Design the plate that closes a welded robot pedestal and carries the robot's cast base. Measured from the centre, the base comes down on eight M20 screws at (±315, ±205) and (±262, ±262) mm, and is located by two 12 mm dowels at (305, 250) and (-305, -250). Below, the pedestal's walls end with their outer faces at x = ±380 and y = ±315 mm. A crash of the arm tips the base with 60 kN m for an instant, in any direction. The base has machined feet and must not be strained when it is screwed down. Yearly need: 800.

Flatness matters most here, and welding will spoil it. So I cut the plate from 25.4 mm S235 by plasma, weld it to the walls, and only then mill it down to 24. Threads and dowel holes follow in a jig, so that weld shrinkage cannot move them.

Tipped along y, the worst screw pulls 60 kN m x 262 / 442,700 mm² = 36 kN, 43 mm inside the wall. That is 1.5 kN m on about 106 mm of plate, or 150 MPa, and about 175 when tipped diagonally, below the yield of S235. The M20 threads run right through, which gives them 1.2 diameters. The dowel holes are reamed 15 deep and stay blind, so a pin cannot fall into the pedestal.

The outline, 790 x 660 mm, stands 15 mm proud of the wall faces and gives the fillet weld a ledge. Corners are rounded to R20.

The model, in build123d:

```python
"""Pedestal top."""

from types import SimpleNamespace as Sizes
from build123d import *

PITCH = {3: 0.5, 4: 0.7, 5: 0.8, 6: 1, 8: 1.25, 10: 1.5, 12: 1.75, 16: 2, 20: 2.5, 24: 3}
TAP_DRILL = {3: 2.5, 4: 3.3, 5: 4.2, 6: 5, 8: 6.8, 10: 8.5, 12: 10.2, 16: 14, 20: 17.5, 24: 21}
PEDESTAL = Sizes(height=810, plate=25.4, faced=24, wall=9.53, foot=(1270, 1160), top=(790, 660), low=(1060, 980), high=(740, 610), opening=(800, 720),
                 fork=(210, 115), fork_at=(230, 165), anchors=[(x, y) for x in (-585, 585) for y in (-530, -180, 180, 530)])
BASE = Sizes(foot=(720, 610), corner=50, foot_high=26, pad_high=42, relief=4, top=224, ceiling=172, top_r=268, low_r=282, wall=13,
             bolts=[(sx * x, sy * y) for sx in (-1, 1) for sy in (-1, 1) for x, y in ((315, 205), (262, 262))], tooling=[(sx * x, sy * y) for sx in (-1, 1) for sy in (-1, 1) for x, y in ((155, 285), (185, 275))],
             box_x=(-490, -350), box_wide=520, box_high=205, neck_wide=300, neck_high=186, window=(400, 120), window_z=100, pipe_hole=96, earth=(-480, 45),  # connector box
             dowels=[(305, 250), (-305, -250)], seal=(550, 590, 6))  # a ring of foam closes the gap under the base
CUT = Mode.SUBTRACT


def outline(points, plane=Plane.XY, radius=0):
    """A polygon with round corners: (u, v) or (u, v, radius)."""
    with BuildSketch(plane) as shape:
        with BuildLine():
            Polyline(*[p[:2] for p in points], close=True)
        make_face()
        for p in points:
            if r := p[2] if len(p) > 2 else radius:
                fillet(shape.vertices().sort_by_distance((*p[:2], 0))[0], r)
    return shape.sketch


def corners(wide, high, radius=0, at=(0, 0)):
    return [(at[0] + u * wide / 2, at[1] + v * high / 2, radius) for u, v in ((-1, -1), (1, -1), (1, 1), (-1, 1))]


def oblong(wide, high, radius=0, plane=Plane.XY, at=(0, 0)):
    return outline(corners(wide, high, radius, at), plane)


def turned(profile, plane=Plane.XY, mode=Mode.ADD, radius=0):
    """Revolves a half section (r, z) about the plane's normal."""
    section = Plane(plane.origin, x_dir=plane.x_dir, z_dir=-plane.y_dir)
    return revolve(outline(profile, section, radius), Axis(plane.origin, plane.z_dir), mode=mode)


def holes(plane, points, d, depth, tap=0, thread=0, counterbore=None, ream=False, pitch=None):
    """Like holes that go in from a plane. counterbore: (diameter, depth)."""
    return Sizes(plane=plane, points=list(points), d=d, depth=depth, tap=tap, thread=thread, counterbore=counterbore, ream=ream, pitch=pitch or PITCH.get(tap))


def tapped(plane, points, size, thread, depth=None, pitch=None):
    return holes(plane, points, size - pitch if pitch else TAP_DRILL[size], depth or thread + 3 * PITCH[size], size, thread, pitch=pitch)


def drill(*patterns):
    for h in patterns:
        steps = [s for s in (h.counterbore, h.tap and (h.tap, h.thread), (h.d, h.depth)) if s]
        line = [(d / 2, -z) for (d, end), start in zip(steps, [0] + [s[1] for s in steps]) for z in (start, end)]
        with BuildPart() as hole:
            turned([(0, 0), *line, (0, -h.depth - 0.3 * h.d)])
        yield from (hole.part.moved(h.plane.location * Pos(*p)) for p in h.points)


def drilled(*patterns):
    with BuildPart(mode=Mode.PRIVATE):
        tools = list(drill(*patterns))
    add(tools, mode=CUT)


PEDESTAL_FACE = Plane.XY.offset(PEDESTAL.faced)  # milled flat after welding
PEDESTAL_THREADS = tapped(PEDESTAL_FACE, BASE.bolts, 20, PEDESTAL.faced + 6, PEDESTAL.faced + 7)
PEDESTAL_DOWELS = holes(PEDESTAL_FACE, BASE.dowels, 12, 15, ream=True)

p = PEDESTAL
with BuildPart() as top:
    extrude(oblong(*p.top, 20), p.faced)
    drilled(PEDESTAL_THREADS, PEDESTAL_DOWELS)

result = top.part
```
